- Separates a servo motor's hot rear plate from its encoder, and seals to both plate and cover.
- Datum: the plate's rear face, z = 0, on the shaft axis, positive away from the motor.
- Plate: recess 47 mm across, 4 mm deep; M3 threads on a 90 mm circle at 45°.
- A 14 mm shaft turns through the middle.
- Cover: 88 mm round rim with a neck 35.6 mm wide reaching x = -63; its side walls there are 2.1 mm thick, its end wall 7.5 mm. A flat 1 mm rubber gasket lies between. Four screws press with 500 N each.
- The encoder's spring plate sits at z = 4 on two knurled steel sleeves, 6 mm across, at y = ±28. Two of its screw heads, 5 mm wide at x = ±17, reach back to z = 1.9.
- Plate side sealed by an O-ring, 72 x 1.5 mm.
- Oil mist, about 100 °C; 6,000 a year.

Plastic is the barrier: 3 mm over some 60 cm² at 0.25 W/m K resists by about 2 K/W, where aluminium would hardly resist at all. PBT-GF30 is stiff when warm, resists oil and moulds to shape.

The screws give 2,000 N in all. Over the whole gasket that is under 1 MPa, too little to seal. I mould a closed bead, 1 mm wide and 0.2 mm high, round the rim and along the middle of the neck's walls. Over its 280 mm or so the pressure is about 7 MPa on average. The neck's end lies 27 mm beyond the nearest screws, so there it falls to about half, 3.5 MPa. Rubber with a modulus of some 5 MPa gives by a fifth at 1 to 2 MPa, so the gasket is squeezed by a fifth there too.

The O-ring groove, 1.15 mm deep, lies opposite the round part of the bead, so the two forces meet without bending the plate.

A hollow spigot, 46.75 mm at its end, centres the part in the recess. Its dish clears the screw heads, and its 15.8 mm hole clears the shaft. Sleeve holes are 0.04 mm under size to grip.

The part in CadQuery (millimetres):

```python
"""Heat barrier. Here z = 0 is the face toward the cover and z grows toward the motor; the plate's rear face is at z = 3."""

from math import cos, radians, sin, tan
import cadquery as cq

BARRIER_T = 3
GASKET_T, GASKET_GAP = 1, 0.8  # the cover's gasket, free and as squeezed by a fifth under the bead
RECESS_D = 47
RECESS_DEPTH = 4
RIM_D = 88
COVER_PCD = 90
COVER_EAR_D = 9.2
NECK_END = 63
NECK_TOP_W = 35.6
NECK_END_WALL = 7.5
NECK_INSIDE = 31.4
FACE_RING_D, FACE_CORD, FACE_GROOVE_W, FACE_GROOVE_DEPTH = 72, 1.5, 2.1, 1.15
BEAD_W, BEAD_H, BEAD_FLANK = 1, GASKET_T - GASKET_GAP, 30  # the cover's gasket is squeezed only under this bead on the barrier
SLEEVE_D = 6
SLEEVE_GRIP = 0.04
FLEXURE_FIX = 28
THREADS = {2.5: (0.45, 2.05, 2.7), 3: (0.5, 2.5, 3.4), 4: (0.7, 3.3, 4.5), 5: (0.8, 4.2, 5.5), 6: (1, 5, 6.6), 8: (1.25, 6.8, 9)}


def polar(r, angle):
    return r * cos(radians(angle)), r * sin(radians(angle))


def ring_of(r, count, start=0):
    return [polar(r, start + 360 * k / count) for k in range(count)]


COVER_SPOTS = ring_of(COVER_PCD / 2, 4, 45)
FIX_SPOTS = ring_of(FLEXURE_FIX, 2, 90)


def turned(points):
    """An (r, z) outline, revolved about Z."""
    return cq.Workplane("XZ").polyline(points).close().revolve(360, (0, 0, 0), (0, 1, 0))


def pin(d, z_from, z_to, draft):
    """A drafted round boss or cored hole, d across at z_to and wider toward z_from."""
    wide = d / 2 + abs(z_to - z_from) * tan(radians(draft))
    return turned([(0, z_from), (wide, z_from), (d / 2, z_to), (0, z_to)])


def cover_outline(ear_d):
    upper = cq.selectors.BoxSelector((-100, 1, -1), (100, 100, 1))
    lower = cq.selectors.BoxSelector((-100, -100, -1), (100, -1, 1))
    return (
        cq.Sketch()
        .circle(RIM_D / 2)
        .push(COVER_SPOTS)
        .circle(ear_d / 2)
        .reset()
        .push([(-NECK_END / 2, 0)])
        .rect(NECK_END, NECK_TOP_W)
        .reset()
        .clean()
        .vertices(upper + lower)
        .fillet(1)
        .reset()
    )


def bead_outline(out):
    """A line opposite the barrier's O-ring and along the middle of the neck's walls, moved outward by out."""
    length = NECK_END - NECK_END_WALL / 2 + out
    return (
        cq.Sketch()
        .circle((FACE_RING_D + FACE_CORD) / 2 + out)
        .push([(-length / 2, 0)])
        .rect(length, (NECK_INSIDE + NECK_TOP_W) / 2 + 2 * out)
        .reset()
        .clean()
        .vertices(cq.selectors.BoxSelector((-100, -100, -1), (-RIM_D / 2, 100, 1)))
        .fillet(3 + out)
        .reset()
        .vertices(cq.selectors.BoxSelector((-RIM_D / 2, -100, -1), (-1, 100, 1)))
        .fillet(3 - out)
        .reset()
    )


dish, groove = BARRIER_T + RECESS_DEPTH - 0.3, (FACE_RING_D + FACE_CORD) / 2

plate = cq.Workplane("XY").placeSketch(cover_outline(COVER_EAR_D)).extrude(BARRIER_T, taper=1)

# the bead narrows from both sides toward its crest
crest_inside = -BEAD_W / 2 + BEAD_H * tan(radians(BEAD_FLANK))
bead = (
    cq.Workplane("XY")
    .workplane(invert=True)
    .placeSketch(bead_outline(BEAD_W / 2))
    .extrude(BEAD_H, taper=BEAD_FLANK)
    .cut(
        cq.Workplane("XY")
        .workplane(offset=-BEAD_H)
        .placeSketch(bead_outline(crest_inside))
        .extrude(BEAD_H, taper=BEAD_FLANK)
    )
)

# the spigot; then its dish, the groove and the holes for sleeves and screws are cut
barrier = plate.union(bead).union(pin(RECESS_D - 0.25, BARRIER_T, dish, 1))
barrier = barrier.cut(
    turned([(0, 0), (21, 0), (20.8, dish - 2.5), (8, dish - 2.5), (7.9, dish), (0, dish)])
    .edges(cq.selectors.RadiusNthSelector(-2))
    .fillet(1)
)
barrier = barrier.cut(
    turned([
        (groove - FACE_GROOVE_W / 2 - 0.05, BARRIER_T),
        (groove - FACE_GROOVE_W / 2, BARRIER_T - FACE_GROOVE_DEPTH),
        (groove + FACE_GROOVE_W / 2, BARRIER_T - FACE_GROOVE_DEPTH),
        (groove + FACE_GROOVE_W / 2 + 0.05, BARRIER_T),
    ])
)

bore = (SLEEVE_D - SLEEVE_GRIP) / 2
sleeve_hole = turned([(0, 0), (bore, 0), (bore, BARRIER_T - 0.5), (bore + 0.3, BARRIER_T), (0, BARRIER_T)])
for x, y in FIX_SPOTS:
    barrier = barrier.cut(sleeve_hole.translate((x, y, 0)))

screw_hole = pin(THREADS[3][2], BARRIER_T, 0, 1)
for x, y in COVER_SPOTS:
    barrier = barrier.cut(screw_hole.translate((x, y, 0)))

result = barrier
```
